Flux and solder residue are blown off a robot's soldering tip between joints. A small pipe has to lead air from a clamp above down to the tip, past the iron's barrel.

Datum: the tip's point, x to the right, y to the rear, z up, in mm.

- Start: a vertical 3.1 hole, 9 deep, at (8, 9). It opens downward at z 68, and the pipe is cemented in.
- Obstacle: the barrel, 11 across on the z axis, from z 6 to 67.
- The solder needle comes from the right at 40° above level, so that side is taken.
- The mouth should end within 15 of the tip and point at it. The setter corrects the aim by hand.
- Air at 4 bar; the tip reaches 480 °C.
- Yearly need: 200.

Heat rules out plastic, and solder doesn't readily wet stainless steel, so I take soft 304 capillary tube, 3 mm outside with 0.5 mm walls. It is thin enough to bend by hand and stays where it is put.

The pipe fills the full 9 mm of its hole, so that hand bending doesn't work the cement loose. It drops straight, then crosses to the left behind the barrel with 2 mm of air between them. That leaves the right side to the needle. Two more bends turn it forward and in again.

The mouth ends 10.5 mm from the tip, and its line passes the point by 1.7 mm, which the setter trims.

All three bends have a radius of 9 mm, three times the tube's diameter. That suits one bending tool and keeps the 2 mm bore open.

The part in CadQuery (millimetres):

```python
"""Blow pipe. Soft tube: the setter aims it at the tip by hand.
The origin is the pipe's upper end, at (8, 9, 77) from the tip's point; the axes point the same ways."""

import cadquery as cq

PIPE_D = 3
PIPE_WALL = 0.5
PIPE_R = 9
PIPE_PATH = [(0, 0, 0), (0, 0, -24.5), (-25, 0, -48.5), (-24, -4, -61.5), (-16, -7, -70.5)]

path = cq.Wire.makePolygon([cq.Vector(*p) for p in PIPE_PATH]).fillet(PIPE_R)

result = (
    cq.Workplane("XY")
    .circle(PIPE_D / 2)
    .circle(PIPE_D / 2 - PIPE_WALL)
    .sweep(path)
)
```
